The cylinder that presses the crimper's rolls together must rock a few degrees as they open. It hangs in a cradle between two fixed journals, in an opening 146 mm wide in the top plate. Design the cradle; we build 40 a year.

Heights count from the journals' axis. The cylinder is 117 mm square and sits 26 mm below it. Its four M10 screws, on a 94 mm square, reach 10 mm past its seat. It pushes the cradle up with 5.5 kN. Its 30 mm rod points down, and the rod's lock nut, 28 mm over the corners, rises to 2 mm below the seat. The air fittings start 65 mm behind the cylinder's centre, and one hangs down past the seat.

Each journal turns in a bush 13 mm outside and 10 mm long, with a flange 0.9 mm thick toward the plate. Everything gets wet.

I make the cradle a U: a plate under the cylinder and a cheek on each side, open in front and behind. At 40 a year it is milled from a block of C45, without welds to pull the two bush bores out of line, and nickel plated.

Two bush flanges take 1.8 of the 146 mm. At 144 mm wide the cradle keeps 0.1 mm of play a side. The cheeks are 10 mm thick, as long as the bushes, and stand 3.5 mm off the cylinder.

The base is 10 mm thick, so the screws thread through all of it. Each side carries 2.75 kN from the screws to the cheek, 20 mm away, or 55 N m. Across the rod hole, the weakest place, that gives at most 55,000/(84 x 10²/6) = 39 N/mm².

The 36 mm rod hole lets the lock nut rise into it. The base ends 60 mm behind the centre, short of the air fittings.

CAD program (CadQuery, mm):

```python
"""Cradle. z = 0 is the underside of its base; the journals' axis lies at z = 36."""

import cadquery as cq

FRAME_H = 364
TOP_T = 20
TOP_Z = FRAME_H + TOP_T
TRUNNION_Z = FRAME_H + TOP_T / 2
TRUNNION_BUSH = (13, 10, 18, 0.9)
CRADLE_X, CRADLE_L, CRADLE_T, CRADLE_Z, CHEEK_TOP = 72, 120, 10, 338, 88
LOAD_BOLTS = 94
LOAD_ROD_D = 30

half, top = CRADLE_L / 2, TOP_Z - CRADLE_Z - 0.5

cradle = (
    cq.Workplane("YZ")
    .polyline([(-half, 0), (half, 0), (half, CRADLE_T), (CHEEK_TOP / 2, top), (-CHEEK_TOP / 2, top), (-half, CRADLE_T)])
    .close()
    .extrude(CRADLE_X, both=True)
)

channel = (
    cq.Workplane("XY", origin=(0, 0, CRADLE_T))
    .rect(2 * (CRADLE_X - CRADLE_T), CRADLE_L)
    .extrude(top - CRADLE_T)
)
rod_hole = cq.Workplane("XY").circle(LOAD_ROD_D / 2 + 3).extrude(CRADLE_T)
bolt_holes = (
    cq.Workplane("XY")
    .rarray(LOAD_BOLTS, LOAD_BOLTS, 2, 2)
    .circle(10 / 2)
    .extrude(CRADLE_T)
)
trunnion_holes = (
    cq.Workplane("YZ", origin=(0, 0, TRUNNION_Z - CRADLE_Z))
    .circle(TRUNNION_BUSH[0] / 2)
    .extrude(CRADLE_X, both=True)
)

result = cradle.cut(channel).cut(rod_hole).cut(bolt_holes).cut(trunnion_holes)
```
